This housing carries the spindle of a 200 mm grinding wheel, nose down, in spray and grit at 6,000 rpm. Depths count down from the top of its bracket; x is sideways, seen from the front.

- Bracket: 64 mm bore, 30 mm deep, four M5 threads on a 78 mm circle, one of them straight to the front.
- Motor flange: lies 10 mm above the bracket, held by the same screws, with a 64 mm spigot 1.8 mm high.
- Shaft: bearings 20 x 42 x 12 mm at depths 32 to 44 and 66 to 78; a 58 mm flange down to 89, where the wheel begins. Nut and coupling above turn within 32 mm.
- A spring 2 mm high, below the upper bearing, preloads both.
- Clean air arrives at x = -10, depth 23, from the front.
- Tool access from the front: coupling screw at x = 9.5, depth 16; a 5 mm bar into the shaft's flange at depth 84.5.
- A fixed wiper of 63.8 mm bore rubs on the outside.
- 20 a year.

At the shaft's flange a rubbing seal would run at π x 0.058 x 100 = 18 m/s, too fast for an ordinary rubber lip. So air keeps the grit out. It enters by a 3.2 mm hole, runs down a 5.1 mm bore in the wall outside the bearings, and leaves through a 0.2 mm gap between flange and skirt. The skirt ends 0.5 mm short of the wheel.

The body is turned from free-cutting 303 stainless, which stands the water. The lower bearing has a tight seat of 41.995 mm and locates the shaft. The upper seat is 42.010 mm, so that ring can slide and the spring keeps its preload as things warm up. Both seats are ground in one holding to keep them in line.

Outside, 63.96 mm fits the bracket and runs in the wiper. A 90 mm flange, 10 mm thick, takes the screws. An 8.5 mm hole reaches the coupling, and a 5.2 mm one passes the bar.

The model, in build123d:

```python
"""Wheel housing. Nothing rubs at 6000 rpm: purge air comes down outside the bearings, and leaves by the gap between skirt and flange.

Drawn nose up: z = 0 is the face under the motor flange, 10 mm above the bracket, so a depth in the brief is z - 10. y points to the front."""

import math
from build123d import *

def circle_of(diameter, first=0, count=4):
    turns = [math.radians(first + k * 360 / count) for k in range(count)]
    return [(diameter / 2 * math.cos(a), diameter / 2 * math.sin(a)) for a in turns]


CLEAR = {3: 3.4, 4: 4.5, 5: 5.5, 6: 6.6, 8: 9, 10: 11}
MIDDLE = [(0, 0)]
BEARING_SEAT = 41.995
SLIDING_SEAT = 42.01
SPRING_ROOM = 2
SHOULDER_BORE = 35
KEY_WAY = (9.5, 26)
CARTRIDGE_BOLTS = circle_of(78)
REAR_BEARING = 42
FRONT_BEARING = 76
NOSE_Z = 99
WHEEL_FLANGE = 58
LABYRINTH = 0.2
PURGE_PORT = (-10, 33)
PURGE_WAY = (5.1, 26.5)
TOMMY = (5.2, 94.5)
TURN_TO = {"z": (0, 0, 0), "-z": (180, 0, 0), "y": (-90, 0, 0), "-y": (90, 0, 0), "x": (0, 90, 0), "-x": (0, -90, 0)}


def point(across, level, axis):
    a, b = across
    return {"x": (level, a, b), "y": (a, level, b), "z": (a, b, level)}[axis[-1]]


def spots(points, level, axis):
    """Places at that level whose own z looks along the axis."""
    return [Location(point(p, level, axis), TURN_TO[axis]) for p in points]


def rods(d, span, points=MIDDLE, axis="z", mode=Mode.ADD):
    with Locations(spots(points, sum(span) / 2, axis)):
        Cylinder(d / 2, abs(span[1] - span[0]), mode=mode)


def holes(d, span, points=MIDDLE, axis="z"):
    rods(d, span, points, axis, Mode.SUBTRACT)


def blind(d, span, points=MIDDLE, axis="z"):
    """Drilled from the first level to the second, with the drill's point beyond."""
    holes(d, span, points, axis)
    with Locations(spots(points, span[1], axis if span[1] > span[0] else "-" + axis)):
        Cone(d / 2, 0, d / 2 / math.tan(math.radians(59)), align=(Align.CENTER, Align.CENTER, Align.MIN), mode=Mode.SUBTRACT)


def outline(corners, plane=Plane.XY):
    """A closed sketch; a corner's third number is its radius."""
    with BuildSketch(plane) as sketch:
        with BuildLine():
            Polyline([c[:2] for c in corners], close=True)
        make_face()
        for c in corners:
            if len(c) > 2:
                fillet(sketch.vertices().sort_by_distance((c[0], c[1], 0))[0], c[2])
    return sketch.sketch


def turned(profile, mode=Mode.ADD):
    """Revolves corners given as (diameter, z)."""
    revolve(outline([(d / 2, z) for d, z in profile], Plane.XZ), Axis.Z, mode=mode)


NOSE = FRONT_BEARING + 12
SPACER_ENDS = (REAR_BEARING + 12, FRONT_BEARING)
SHOULDERS = (SPACER_ENDS[0] + SPRING_ROOM, FRONT_BEARING)
FRONT_SEAT = [(43, NOSE), (BEARING_SEAT, NOSE - 0.5), (BEARING_SEAT, SHOULDERS[1]), (SHOULDER_BORE, SHOULDERS[1])]
REAR_SEAT = [(SLIDING_SEAT, SHOULDERS[0]), (SLIDING_SEAT, REAR_BEARING), (44, REAR_BEARING - 1), (44, 2), (64, 2), (64, 0.5)]
SKIRT_END, SKIRT_BORE = NOSE_Z - 0.5, WHEEL_FLANGE + 2 * LABYRINTH
WHEEL_HOUSING = [(65, 0), (89, 0), (90, 0.5), (90, 9.5), (89, 10), (63.96, 10), (63.96, SKIRT_END - 1), (61.96, SKIRT_END),
                 (SKIRT_BORE + 0.6, SKIRT_END), (SKIRT_BORE, SKIRT_END - 0.3), (SKIRT_BORE, NOSE), *FRONT_SEAT, (SHOULDER_BORE, SHOULDERS[0]), *REAR_SEAT]

(x, z), (d, radius) = PURGE_PORT, PURGE_WAY
y = math.sqrt(radius**2 - x**2)
with BuildPart() as housing:
    turned(WHEEL_HOUSING)
    holes(CLEAR[5], (0, 10), CARTRIDGE_BOLTS)
    blind(d, (NOSE, z - 3), [(x, y)])
    holes(3.2, (y, 32), [PURGE_PORT], "y")
    holes(8.5, (0, 32), [KEY_WAY], "y")  # for the coupling's key
    holes(TOMMY[0], (0, 32), [(0, TOMMY[1])], "y")  # toward the hood's open front: a 5 mm bar through it holds the shaft while the wheel is changed

result = housing.part
```
